This is the stern of a thruster pod, between a sealed motor tube and a 140 mm propeller, at 150 m in sea water; 480 a year. Aft of the tube's end face, the datum, come two 6000 bearings from 2 mm on, a 3 mm ring, a 10 x 22 x 7 shaft seal and, at the far end, a flanged 10 x 12 bush for the 10 mm shaft; a duct's hub, 8 mm wide with a 21 mm bore and two M4 set screws, sits from 73 to 81 mm, and the propeller's 22 mm hub begins at 83 mm. The tube is 54 mm outside, with a 49 mm mouth 8 mm deep and then an M48 x 1.5 thread to 19 mm, and holds a 42 mm motor flange, whose 45.8 mm collar lies 18 to 22 mm inside the tube, with a 3 mm dowel at 16 mm radius; thrust and sea pressure push the shaft forward with 240 N.

Bearings, seal and bush must share one axis with the thread, so one turned piece holds them all. It is 6061-T6, hard anodised.

Inside, the bores step down from the front: 42 mm for the motor flange, 26 for bearings and ring, 22 for the seal, 12 for the bush. The bearings' outer rings are shut in by the flange, which takes the 240 N. A 3 mm reamed hole takes the flange's dowel, so the motor can't turn.

Outside, an M48 thread and a groove for a 2 mm O-ring close the tube. From 54 mm the body tapers over 36 mm to a 24 mm neck, close to the propeller hub's 22 mm, so that water reaches the blades. At the seal about 5 mm of wall remains.

The duct's hub sits on a 21 mm seat with a 4.2 mm wide groove. Its set screws grip in that groove at any angle, so the duct can be set square wherever the thread stops.

The part in build123d (millimetres):

```python
"""Pod cone. X runs aft, and the tube's end face, the brief's datum, lies at x = 160."""

import math
from collections import namedtuple
from build123d import *

POD_R = 27
POD_JOINT = 160
POD_THREAD = 48
CONE_END = 199
NECK_R = 12
NECK_SEAT_R = 10.5
NECK_GROOVE_R = 9.5
SET_GROOVE_W = 4.2
DUCT_X = 233
SPIDER_T = 8
MOTOR_X = 138
FLANGE_L = 24
FLANGE_R = 21
DOWEL_R = 16
BEARING_X = MOTOR_X + FLANGE_L
SEAL_RING_T = 3
POD_SEAL_X = BEARING_X + 16 + SEAL_RING_T
PITCH = {2.5: 0.45, 3: 0.5, 4: 0.7, 5: 0.8, 6: 1, 8: 1.25, 10: 1.5, 12: 1.75}


def sin(degrees):
    return math.sin(math.radians(degrees))


def cos(degrees):
    return math.cos(math.radians(degrees))


def tan(degrees):
    return math.tan(math.radians(degrees))


def frame(origin, z_dir, x_dir=None):
    return Plane(origin, x_dir=x_dir, z_dir=z_dir).location if x_dir else Plane(origin, z_dir=z_dir).location


def radial(x, r, angle):
    """On a cylinder about X, z outward; the angle rises from -Y towards +Z."""
    out = Vector(0, -cos(angle), sin(angle))
    return frame(Vector(x, 0, 0) + out * r, out, (1, 0, 0))


def axial(x, r, angle, way):
    return frame(radial(x, r, angle).position, (way, 0, 0), (0, 1, 0))


def spot(at, *point):
    return (at * Pos(*point)).position


def heading(at, *way):
    return spot(at, *way) - at.position


Drilling = namedtuple("Drilling", "at along kind d depth pitch")


def hole(kind, at, d, depth, sink=0, pitch=0):
    return Drilling(spot(at, 0, 0, -sink), heading(at, 0, 0, -1), kind, d, depth, pitch or PITCH.get(d, 0))


def pilot(h):
    """Diameter and depth of the drill that goes ahead of a tap or reamer."""
    if h.kind == "tap":
        return round(h.d - h.pitch + 0.001, 2 if h.d <= 3 else 1), h.depth + 2 * h.pitch
    return (round(h.d - (0.2 if h.d <= 13 else 0.5), 1), h.depth + 0.8) if h.kind == "ream" else (h.d, h.depth)


def drill(holes):
    """Cuts the holes from the part that is being built."""
    tools = []
    for h in holes:
        d, depth = pilot(h)
        point = 0 if h.kind in ("flat", "cone") else d / 2 / tan(59)
        steps = [(h.d / 2, h.depth), (d / 2, h.depth)] if d != h.d else []
        floor = d / 2 - depth * tan(30) if h.kind == "cone" else d / 2
        section = Wire.make_polygon([(r, 0, z) for r, z in [(0, 0), (h.d / 2, 0), *steps, (floor, depth), (0, depth + point)]])
        tools.append(frame(h.at, h.along) * Solid.revolve(Face(section), 360, Axis.Z))
    add(tools, mode=Mode.SUBTRACT)


Arc = namedtuple("Arc", "x y radius")


def corners(points):
    """The outline with its chamfers cut."""
    out = []
    for k, p in enumerate(points):
        if isinstance(p, Arc) or len(p) == 2:
            out.append(p)
            continue
        for q in (points[k - 1], points[(k + 1) % len(points)]):
            f = p[2] / math.dist(p[:2], q[:2])
            out.append((p[0] + f * (q[0] - p[0]), p[1] + f * (q[1] - p[1])))
    return out


def outline(points, plane=Plane.XY):
    points = corners(points)
    with BuildSketch(plane) as sketch:
        with BuildLine():
            for a, b in zip(points[-1:] + points, points):
                RadiusArc(a[:2], b[:2], b.radius) if isinstance(b, Arc) else Line(a[:2], b)
        make_face()
    return sketch.sketch


def groove(x, width, r, root):
    return [(x, r), (x, root), (x + width, root), (x + width, r)]


def from_seam(seam, way, steps):
    return [(seam + way * p[0], *p[1:]) for p in steps]


JOINT_RING = 3.65
MALE_THREAD = (9, 17.5)


def male_end(seam, way, d):
    land, root = d / 2 + 0.45, d / 2 - 1.1
    steps = [(0, land), *groove(JOINT_RING - 1.35, 2.7, land, root), (6.5, land), (6.5, root), (MALE_THREAD[0], root), (MALE_THREAD[0], d / 2), (MALE_THREAD[1], d / 2, 1)]
    return from_seam(seam, way, steps)


POD_MOTOR = Pos(MOTOR_X, 0, 0)
DOWEL = axial(FLANGE_L, DOWEL_R, 0, 1)
NECK_END = DUCT_X + SPIDER_T
POD_CONE = [(POD_JOINT - MALE_THREAD[1], FLANGE_R, 0.5), *male_end(POD_JOINT, -1, POD_THREAD)[::-1], (POD_JOINT, POD_R, 0.4), (POD_JOINT + 3, POD_R), (CONE_END, NECK_R), (DUCT_X, NECK_R),
            (DUCT_X, NECK_SEAT_R - 0.02), *groove(DUCT_X + (SPIDER_T - SET_GROOVE_W) / 2, SET_GROOVE_W, NECK_SEAT_R - 0.02, NECK_GROOVE_R), (NECK_END, NECK_SEAT_R - 0.02, 0.5),
            (NECK_END, 6, 0.3), (POD_SEAL_X + 7, 6), (POD_SEAL_X + 7, 11), (POD_SEAL_X, 11, 0.5),
            (POD_SEAL_X, 13), (BEARING_X, 13, 0.5), (BEARING_X, FLANGE_R)]  # seats: duct's hub (spider), bush 10 x 12, seal 10 x 22 x 7, ring and two 6000
CONE_HOLES = [hole("ream", POD_MOTOR * DOWEL * Rot(180, 0, 0), 3, 4)]

with BuildPart() as part:
    revolve(outline(POD_CONE), Axis.X)
    drill(CONE_HOLES)

result = part.part
```
